Steel pins carry the gears of a small servo, and their ends are held in moulded nylon. Under stall load a bare pin end would press hard on the plastic, so each of three pin ends needs a liner that also takes the gear's end thrust.

- Pin: 2.0 mm, hardened and ground. It must slip in by hand when the case is closed.
- The pin's end reaches at least 1.75 mm past the plane where the gear's face runs.
- Nylon bosses are 6.9 mm across, with 2.2 mm of depth available beyond that plane. The gear must rub on the liner and not on the boss.
- Worst side load: 140 N.
- The liner must not turn or fall out when the case is opened.
- One design serves all three places: 300,000 a year.

A pin straight in the nylon would press with 140 / (2 x 1.75) = 40 MPa. A bush of 4.5 mm outside spreads the same load over more than twice the width, to about 22 MPa after the chamfers, and still leaves 1.2 mm of boss round it.

It is brass, which runs well against a steel gear face and is turned, knurled and reamed in one chucking. At this count that matters: the piece drops off the bar finished.

The bore is 2.01 mm, a slip fit, with a 0.3 mm chamfer at the end where the pin enters blind. The other end has a 0.2 mm chamfer outside to start the press into the boss, and the knurl keeps the bush from turning. At 1.9 mm long it covers the pin's end, and with its seat made a little shallower it stands proud as the thrust face.

CAD program (CadQuery, mm):

```python
"""Pin bush."""

import cadquery as cq

LEAD_IN = 0.3
EDGE_R = 0.2
TOOTH_CHAMFER = 0.1
BUSH_D, BUSH_L, BUSH_BORE = 4.5, 1.9, 2.01

# The pin enters at the top; the knurl is drawn plain
result = (
    cq.Workplane("XY")
    .circle(BUSH_D / 2)
    .extrude(BUSH_L)
    .faces("<Z").chamfer(EDGE_R)
    .faces(">Z").chamfer(TOOTH_CHAMFER)
    .faces(">Z").workplane()
    .hole(BUSH_BORE)
    .faces(">Z").edges("%CIRCLE").edges(cq.selectors.RadiusNthSelector(0))
    .chamfer(LEAD_IN)
)
```
